We need the pod at the tip of a drone's arm. It holds the motor and cools its speed controller with air that arrives through the arm.

Datum: the motor's axis, and the arm's axis as height zero; the arm comes from -x.
- Arm tube: 25.4 mm, ending at x = -51, with a 3.1 mm hole on top at x = -73.
- Motor: four 7.2 mm feet tapped M3, on a 28.5 mm radius at 54, 126, 234 and 306°, ending at height 6.5. A 75 mm guard ring rests at height 10.
- Controller: a 63 mm round board with four notches that clear the motor's bosses, each of 6.2 mm radius about a point 29 mm out at the motor screws' angles; underside at -9, screws at (0, ±26). Its hot parts lie along x = 9.3 and 22.1, over 27 mm, on pads squeezed to 1.2 mm.
- Sprinkler flange: bears from below at height -17, three M3 screws on a 16.5 mm radius about x = -26, the first toward +x.
- Lamp lens: 45 x 12 mm, facing +x.
- A catch 12 mm long, lying along x, hooks 2.5 mm into the underside near x = 0, at y = 18 or -18.

Thrust is 50 N, torque 1.2 N·m. Rain gets in and must leave; pods lean 3° either way. 80,000 a year.

The pod must be stiff, hold threads and carry heat away, so it is die-cast in A380 with a 1.8 mm floor and sides of 1.7 to 2.3 mm, then drilled and tapped in a jig. Slides form the neck and the lamp's window.

The body is a 72 mm cup. Its neck takes in 41 mm of the tube: the 34 mm next to its mouth are slit below, and two M3 screws pull them shut, so a pod can be changed. A third screw enters the tube's hole from above and fixes the roll. Behind the tube a 19 x 16 mm passage leads wires and air into the cup.

Four bosses have sockets for the motor's feet, with the screws coming from below. Two ridges rise to 1.2 mm under the controller and take its heat through the pads. They are hollow underneath, to keep the casting's wall even.

The underside has a catch pocket on each side, 17 x 10 x 3.5 mm, and a 4.5 mm drain on each side. One casting therefore serves both leans; the higher drain gets a stopper.

The part in CadQuery (millimetres):

```python
"""Motor base."""

import math
import cadquery as cq

DRAFT = 1
FINE_DRAFT = 0.6
CAST_DRAFT = 2
M3_CLEAR = 3.4
PITCH = {2.5: 0.45, 3: 0.5, 4: 0.7, 5: 0.8}
SMALL_HOLE = 4.5
ARM_D = 25.4
POCKET_Y = 18
POCKET = (17, 10, 3.5)
POD_D, POD_BOTTOM, POD_RIM, POD_WALL = 72, -17, 10, 1.8
NECK_D, NECK_MOUTH, NECK_FLOOR = 31, -92, -51
NECK_CLAMPS, NECK_CLAMP_Z, NECK_EAR = (-81, -67), -17.6, 6
NECK_SCREW_X, NECK_SCREW_Z = -73, 17.5
LENS_W, LENS_H, LENS_Z = 45, 12, 0.5
MOTOR_BOLT_R, MOTOR_BOLT_ANGLES, MOTOR_BOLT_Z, MOUNT_FOOT = 28.5, (54, 126, 234, 306), 2.5, 6.5
STALK_X, STALK_BOLT_R = -26, 16.5
ESC_Z = -9
ESC_HOLES = ((0, 26), (0, -26))
PHASE_X = 15.7
FET_X = 6.4
PAD = (7, 27, 1.5)
PAD_GAP = 1.2
DRAINS = [(10, side * 28.3) for side in (1, -1)]  # in the open floor; the one that the lean lifts has a stopper
UP, DOWN = (0, 0, 1), (0, 0, -1)


def tan(degrees):
    return math.tan(math.radians(degrees))


def polar(r, degrees):
    return r * math.cos(math.radians(degrees)), r * math.sin(math.radians(degrees))


def rounded(width, height, r):
    """A rectangle with rounded corners."""
    return cq.Sketch().rect(width, height).vertices().fillet(r)


def post(at, d, z0, z1, draft):
    """A round boss or pin, d across at z0, that narrows by its draft toward z1."""
    height = abs(z1 - z0)
    cone = cq.Solid.makeCone(
        d / 2, d / 2 - height * tan(draft), height, cq.Vector(*at, z0), cq.Vector(*(UP if z1 > z0 else DOWN))
    )
    return cq.Workplane(obj=cone)


def bore(at, along, d, depth, tap=0, thread=0, lead=0):
    """A hole that is drilled after casting; depth is that of its full diameter, lead the chamfer at its mouth."""
    if tap:
        mouth = [(0, -0.3), (tap / 2, -0.3), (tap / 2, thread), (d / 2, thread)]
    elif lead:
        mouth = [(0, -0.3), (d / 2 + lead, -0.3), (d / 2 + lead, 0), (d / 2, lead)]
    else:
        mouth = [(0, -0.3), (d / 2, -0.3)]
    profile = [*mouth, (d / 2, depth), (0, depth + d / 2 / tan(59))]
    drill = cq.Workplane("XZ").polyline(profile).close().revolve(360, (0, 0, 0), (0, 1, 0))
    return cq.Workplane(obj=drill.val().moved(cq.Plane(at, normal=along).location))


def tapped(at, along, size, thread):
    """A tapped hole; the thread is left at its major diameter."""
    return bore(at, along, size - PITCH[size], thread + 2 * PITCH[size], size, thread)


STALK_BOLTS = [(STALK_X + x, y) for x, y in (polar(STALK_BOLT_R, a) for a in (0, 120, 240))]
MOTOR_BOLTS = [polar(MOTOR_BOLT_R, a) for a in MOTOR_BOLT_ANGLES]
BASE_BORES = [
    bore((NECK_MOUTH, 0, 0), (1, 0, 0), ARM_D + 0.1, NECK_FLOOR - NECK_MOUTH, lead=0.6),
    *(bore((x, -NECK_EAR, NECK_CLAMP_Z), (0, 1, 0), M3_CLEAR, NECK_EAR - 0.5) for x in NECK_CLAMPS),
    *(tapped((x, 0, NECK_CLAMP_Z), (0, 1, 0), 3, NECK_EAR + 1) for x in NECK_CLAMPS),
    tapped((NECK_SCREW_X, 0, NECK_SCREW_Z), DOWN, 3, 7),
    *(bore((*p, MOUNT_FOOT), DOWN, M3_CLEAR, 5) for p in MOTOR_BOLTS),
    *(bore((*p, POD_BOTTOM), UP, SMALL_HOLE, POD_WALL + 0.7) for p in DRAINS),
    *(tapped((*p, ESC_Z), DOWN, 3, 5.2) for p in ESC_HOLES),
    *(tapped((*p, POD_BOTTOM), UP, 3, 6.2) for p in STALK_BOLTS),
]
PADS = [(PHASE_X + way * FET_X, 0) for way in (-1, 1)]


def oval(x, half, top, bottom):
    """A section of the pod's neck: two half ellipses that meet in the parting."""
    centre, along, across = cq.Vector(x, 0, 0), cq.Vector(1, 0, 0), cq.Vector(0, 1, 0)
    return cq.Wire.assembleEdges([
        cq.Edge.makeEllipse(half, top, centre, along, across, 0, 180),
        cq.Edge.makeEllipse(half, -bottom, centre, along, across, 180, 360),
    ])


def pod_room():
    r, floor = POD_D / 2 - POD_WALL, POD_BOTTOM + POD_WALL
    return (
        cq.Workplane("XZ")
        .polyline([(0, floor), (r - 0.9, floor), (r - 0.2, POD_RIM), (0, POD_RIM)])
        .close()
        .revolve(360, (0, 0, 0), (0, 1, 0))
        .faces("<Z")
        .edges()
        .fillet(1.5)
    )


def neck_room():
    """The tube's seat, and behind it a way for the wires and their plug."""
    seat = (
        cq.Workplane("XY")
        .polyline([
            (NECK_MOUTH, 0),
            (NECK_MOUTH, ARM_D / 2 - 0.25),
            (NECK_FLOOR, ARM_D / 2 - 1),
            (NECK_FLOOR + 6.5, 0),
        ])
        .close()
        .revolve(360, (0, 0, 0), (1, 0, 0))
    )
    way = (
        cq.Workplane("YZ", origin=(NECK_FLOOR, 0, 0))
        .placeSketch(rounded(19.2, 15.8, 6.2))
        .extrude(-30 - NECK_FLOOR, taper=DRAFT)
    )
    return seat.union(way)


def under_pod(grow=0):
    """Hollows in the pod's underside: two pockets for the catch, and one in each ridge that cools the controller."""
    pockets = [((0, y), POCKET[0], POCKET[1], POCKET[2]) for y in (-POCKET_Y, POCKET_Y)]
    ridges = [(p, 4, 22, ESC_Z - PAD_GAP - POD_WALL - POD_BOTTOM) for p in PADS]
    return [
        cq.Workplane("XY", origin=(*p, POD_BOTTOM + grow))
        .placeSketch(rounded(width + 2 * grow, length + 2 * grow, 1 + grow))
        .extrude(depth, taper=CAST_DRAFT)
        for p, width, length, depth in pockets + ridges
    ]


r, floor = POD_D / 2, POD_BOTTOM + POD_WALL
base = (
    cq.Workplane("XZ")
    .polyline([(0, POD_BOTTOM), (r - 0.6, POD_BOTTOM), (r, 0), (r - 0.3, POD_RIM), (0, POD_RIM)])
    .close()
    .revolve(360, (0, 0, 0), (0, 1, 0))
    .faces("<Z")
    .edges()
    .fillet(3)
)
# a small flat on the round casting, where its runner is sheared off
base = base.union(cq.Workplane("XY").box(8.4, 1.05, 2.9).translate((0, r - 0.475, 0)))

# neck with its clamp
neck = cq.Workplane("YZ", origin=(NECK_MOUTH, 0, 0)).circle(NECK_D / 2).extrude(NECK_FLOOR + 2 - NECK_MOUTH)
throat = cq.Solid.makeLoft(
    [
        oval(NECK_FLOOR + 2, 15.2, 15, -15),
        oval(-38, 14.6, POD_RIM - 0.2, -14.4),
        oval(-28, 15.5, POD_RIM - 0.5, -14.8),
    ],
    True,
)
clamp_x = sum(NECK_CLAMPS) / 2
clamp = (
    cq.Workplane("YX", origin=(clamp_x, 0, -12))
    .placeSketch(rounded(2 * NECK_EAR + 0.2, NECK_CLAMPS[1] - NECK_CLAMPS[0] + 10, 1.5))
    .extrude(-12 - (NECK_CLAMP_Z - 4), taper=DRAFT)
)
ribs = (
    cq.Workplane("YX", origin=(0, 0, -11.5))
    .pushPoints([(0, x) for x in (NECK_CLAMPS[0] - 5.5, clamp_x, NECK_CLAMPS[1] + 5.5)])
    .rect(2 * NECK_EAR + 7, 2.2)
    .extrude(-11.5 - (NECK_CLAMP_Z - 5), taper=DRAFT)
)
base = base.union(neck).union(cq.Workplane(obj=throat)).union(clamp).union(ribs)
base = base.union(post((NECK_SCREW_X, 0), 8.5, 13, NECK_SCREW_Z, CAST_DRAFT))
for p in STALK_BOLTS[1:]:
    base = base.union(post(p, 7.4, 0, POD_BOTTOM, DRAFT))
base = base.cut(pod_room())

# bosses for the motor, the controller and a sprinkler
boss = (
    cq.Workplane("XY", origin=(MOTOR_BOLT_R + 0.5, 0, floor - 0.3))
    .placeSketch(
        cq.Sketch().rect(11.4, 10.4).vertices("<X").fillet(5).reset().vertices(">X").fillet(1)
    )
    .extrude(POD_RIM - floor + 0.3, taper=FINE_DRAFT)
)
for angle, p in zip(MOTOR_BOLT_ANGLES, MOTOR_BOLTS):
    base = (
        base.union(boss.rotate((0, 0, 0), (0, 0, 1), angle))
        .cut(post(p, 7.2, POD_BOTTOM, MOTOR_BOLT_Z, DRAFT))
        .cut(post(p, 7.4, POD_RIM, MOUNT_FOOT, CAST_DRAFT))
    )
for p in ESC_HOLES:
    base = base.union(post(p, 7.5, floor - 0.5, ESC_Z, CAST_DRAFT))
base = base.union(post(STALK_BOLTS[0], 7.5, floor - 0.5, POD_BOTTOM + 5, CAST_DRAFT))

# ridges under the controller's switches, and the walls of the hollows
for p in PADS:
    base = base.union(
        cq.Workplane("XY", origin=(*p, floor - 0.3))
        .placeSketch(rounded(PAD[0] + 0.8, PAD[1] + 0.8, 0.6))
        .extrude(ESC_Z - PAD_GAP - floor + 0.3, taper=CAST_DRAFT)
    )
for wall in under_pod(1.5):
    base = base.union(wall)
for hollow in under_pod():
    base = base.cut(hollow)
base = base.cut(neck_room())

slot_start, slot_end = NECK_MOUTH - 1, NECK_CLAMPS[1] + 9
slot = (
    cq.Workplane("XY", origin=((slot_start + slot_end) / 2, 0, NECK_CLAMP_Z - 6))
    .rect(slot_end - slot_start, 2.8)
    .extrude(-10 - (NECK_CLAMP_Z - 6), taper=DRAFT)
)
lens = (
    cq.Workplane("YZ", origin=(25, 0, LENS_Z))
    .placeSketch(rounded(LENS_W, LENS_H, 5.5))
    .extrude(r + 1 - 25)
)
base = base.cut(slot).cut(lens)
for tool in BASE_BORES:
    base = base.cut(tool)

result = base
```
